- Job: grinds whole maize, dry or soaked, against a fixed toothed disc in a hand mill.
- Datum: this disc's own flat grinding land, square to the shaft.
- The fixed disc is 89 mm across with a 36 mm opening, a 2 mm dish and a flat land outside 78 mm. Its grooves pass the axis by 4 mm.
- The shaft drives through a 13 mm square with corners rounded to 16.8 mm. The square runs from the land to 13.7 mm behind it.
- A collar, 24 mm across, takes the thrust 14 mm behind the land.
- The legs of a bridge stand 93 mm apart around the disc.
- Load: 24 N m and 600 N of thrust at 25 turns a minute. The gap is set to tenths of a millimetre, so the rim mustn't wobble much.
- It slides off by hand for washing.
- 50,000 a year.

The disc needs hard teeth and a hub that can still be cut. Cast iron gives both: the teeth are cast on a chill and freeze white, while the hub freezes grey in the sand. The hub is then faced, drilled and broached, and the land is ground.

It is 89 mm across, to match its partner and leave 2 mm to each leg. The hub is 27 mm across and 14 mm long, because length keeps the disc upright. With 0.06 mm of play over 13.7 mm of seat, the rim can move 0.06 / 13.7 x 44.5 = 0.2 mm. A shorter seat would let it wobble more.

The face is dished by 2 mm inside the land. Twelve coarse grooves, up to 4.4 mm below the land, catch and break kernels; 72 fine ones carry on to the rim. Their flanks slope so that they draw from the mould. The back thickens from 4.5 mm at the rim toward the hub.

CAD program (FreeCAD, mm):

```python
"""Turning disc."""

from math import radians, tan
import FreeCAD as App
import Part
from FreeCAD import Vector

DISC_D = 89
DISC_RIM = 4.5
LAND_D, DISH, INLET_D, DISC_HUB_D, DISC_HUB_FACE, DISC_HUB_L = 78, 2, 36, 27, 22, 14
FINE = (72, 36, (24, 1.3, 0.15), (28, 2.2, 0.15), (40, 1, 0.15), (46, 1.3, 0.15))  # the shallowest place sets the finest meal
COARSE = (12, 20, (12, 1.5, 1), (17, 4.4, 2.5), (26, 3.2, 1.8), (35, 0.3, 0.5))  # take whole kernels and break them
SKEW = 4  # all grooves pass the axis by this, so that the discs shear
JOURNAL_D = 16.8
SQUARE, SEAT_PLAY = 13, 0.03  # the disc's seat: long and close, so that the disc stands square

ORIGIN, AXIS = Vector(0, 0, 0), Vector(0, 0, 1)
SEAM = -6.2  # degrees; the revolved faces' seam runs out inside a groove and so splits no land


def seat_hole():
    """The turning disc's hole: the shaft's square with its play."""
    side = SQUARE + 2 * SEAT_PLAY
    square = Part.makeBox(side, side, DISC_HUB_L, Vector(-side / 2, -side / 2, -DISC_HUB_L))
    return Part.makeCylinder(JOURNAL_D / 2 + 0.1, DISC_HUB_L, Vector(0, 0, -DISC_HUB_L)).common(square)


def toothed_disc(back, stock):
    """A dished disc with its face up and its rim land at z = stock; back runs from the rim inward and up to the dish."""
    land, top = LAND_D / 2 + stock * (LAND_D - INLET_D) / 2 / DISH, 0.6
    profile = [(INLET_D / 2 + 0.2, -DISH), (land, stock), (DISC_D / 2 - 0.15, stock), (DISC_D / 2, -DISC_RIM), *back]
    outline = Part.makePolygon([Vector(x, 0, z) for x, z in profile + profile[:1]])
    disc = Part.Face(outline).revolve(ORIGIN, AXIS, 360).rotated(ORIGIN, AXIS, SEAM)
    for count, slope, *stations in (FINE, COARSE):
        sections = []
        for r, deep, floor in stations:
            wide = floor + (deep + top) * tan(radians(slope))
            points = [(-floor - SKEW, -deep), (floor - SKEW, -deep), (wide - SKEW, top), (-wide - SKEW, top)]
            sections.append(Part.makePolygon([Vector(r, y, z) for y, z in points + points[:1]]))
        groove = Part.makeLoft(sections, True, True)
        grooves = [groove.rotated(ORIGIN, AXIS, i * 360 / count) for i in range(count)]
        disc = disc.cut(grooves)
    return disc


def turning_disc_casting(stock=0):
    r, face = DISC_HUB_D / 2, DISC_HUB_FACE / 2
    return toothed_disc([(r + 5, -8.5), (r + 2.3, -9.3), (r + 0.7, -11), (r, -DISC_HUB_L), (0, -DISC_HUB_L), (0, 0), (face, 0), (face + 3, -DISH)], stock)


result = turning_disc_casting().cut(seat_hole())
Part.show(result)
```
